The silencer of an enclosed generator is reached through the canopy's end wall. Design the cover for that opening.
- Opening: 990 mm wide, from z = 638 to 1,948 above the ground. The cover lies flush with the wall.
- At both upright edges is a fixed rail whose face is 48 mm behind the wall's outer face. It reaches 46 mm into the opening.
- Each rail has M8 weld nuts 469 mm from the wall's centre line, at z = 687, 1,293 and 1,899.
- 25 mm acoustic foam is glued to the cover's inside.
- It must be closed: no hot air or direct noise may leave at this end, where people stand.
- Fitted and removed from outside with hand tools.
- Rain and snow. The load is its own weight.
- 200 a year.

A cover that people lift off should be light, yet stiff over 1.3 m. I fold it as a tray from 2 mm DC01, 984 x 1,304 mm, which leaves 3 mm all round in the opening. Skin and flanges come to 1.59 m² x 15.7 kg/m² = 25 kg. It is laser cut, folded and powder coated, with no welding.

The tray is 48 mm deep, so its upright edges land on the rails when its face is flush. There they turn inward as 35 mm lips, and the bolts clamp these lips to the rails. If the bolts pressed on the outer skin instead, they would dish it, with 44 mm of empty space behind.

To reach the lips, the skin has six 22 mm holes in line with the 9 mm bolt holes. An M8 head, 15 mm across its corners, passes with its socket, and a plug closes each hole afterwards. The top and bottom edges are plain flanges, since nothing is bolted there. Bare, they would not close the opening: no rail stands behind these two edges, and at each a slot 3 mm high and 984 mm long would let hot air and noise straight out. After coating, a self-adhesive hollow EPDM D-profile, 9 mm wide and 6 mm high, is therefore stuck round the outside of the flanges, where it is squeezed to 3 mm against the wall's inturned edges. It runs along all four, 2 x (984 + 1,304) = 4,576 mm, because the rails stop 5 mm short of the opening's top and bottom, and air would pass round their ends. A dab of sealant first fills the 4 mm notch at each corner. The profile starts 5 mm behind the face, so it enters the opening only over the last 14 mm, where the bolts pull the cover home.

The model, in CadQuery:

```python
"""End cover. Its bolts sit on the return lips, behind plugged holes."""

import cadquery as cq

SHEET = 2
SIDES = (-1, 1)  # left, right, as seen from outside
CLEAR = {3: 3.4, 4: 4.5, 5: 5.5, 6: 6.6, 8: 9, 10: 11, 12: 13.5, 16: 17.5, 20: 22}
END_HALF, COVER_Z0, COVER_Z1, COVER_GAP = 495, 638, 1948, 3  # a 9 x 6 D-profile round the flanges fills the gap
COVER_T, COVER_LIP = 48, 35
COVER_BOLTS = [(k * 469, (COVER_Z0 + COVER_Z1) / 2 + n * 606) for k in SIDES for n in (-1, 0, 1)]
PLUG_HOLE = 22


def block(x0, x1, y0, y1, z0, z1):
    return cq.Workplane("XY", origin=(x0, y0, z0)).box(x1 - x0, y1 - y0, z1 - z0, centered=False)


def tray(x0, x1, z0, z1, depth, lip):
    """A sheet at y = 0 with four edges folded toward +y, and return lips on the upright ones."""
    zone = 2 * SHEET

    upright = block(x0, x1, 0, depth, z0 + zone, z1 - zone).edges("|Z").fillet(2 * SHEET)
    inside = block(x0 + SHEET, x1 - SHEET, SHEET, depth - SHEET, z0 + zone, z1 - zone).edges("|Z").fillet(SHEET)
    mouth = block(x0 + lip, x1 - lip, depth / 2, depth, z0 + zone, z1 - zone)
    upright = upright.cut(inside).cut(mouth)

    level = block(x0 + zone, x1 - zone, 0, depth, z0, z1).edges("|X and <Y").fillet(2 * SHEET)
    inside = block(x0 + zone, x1 - zone, SHEET, depth, z0 + SHEET, z1 - SHEET).edges("|X and <Y").fillet(SHEET)
    level = level.cut(inside)

    return upright.union(level)


def holes(centres, diameter, depth):
    return cq.Workplane("XZ").pushPoints(centres).circle(diameter / 2).extrude(-depth)


result = (
    tray(COVER_GAP - END_HALF, END_HALF - COVER_GAP, COVER_Z0 + COVER_GAP, COVER_Z1 - COVER_GAP, COVER_T, COVER_LIP)
    .cut(holes(COVER_BOLTS, CLEAR[8], COVER_T))
    .cut(holes(COVER_BOLTS, PLUG_HOLE, SHEET))
)
```
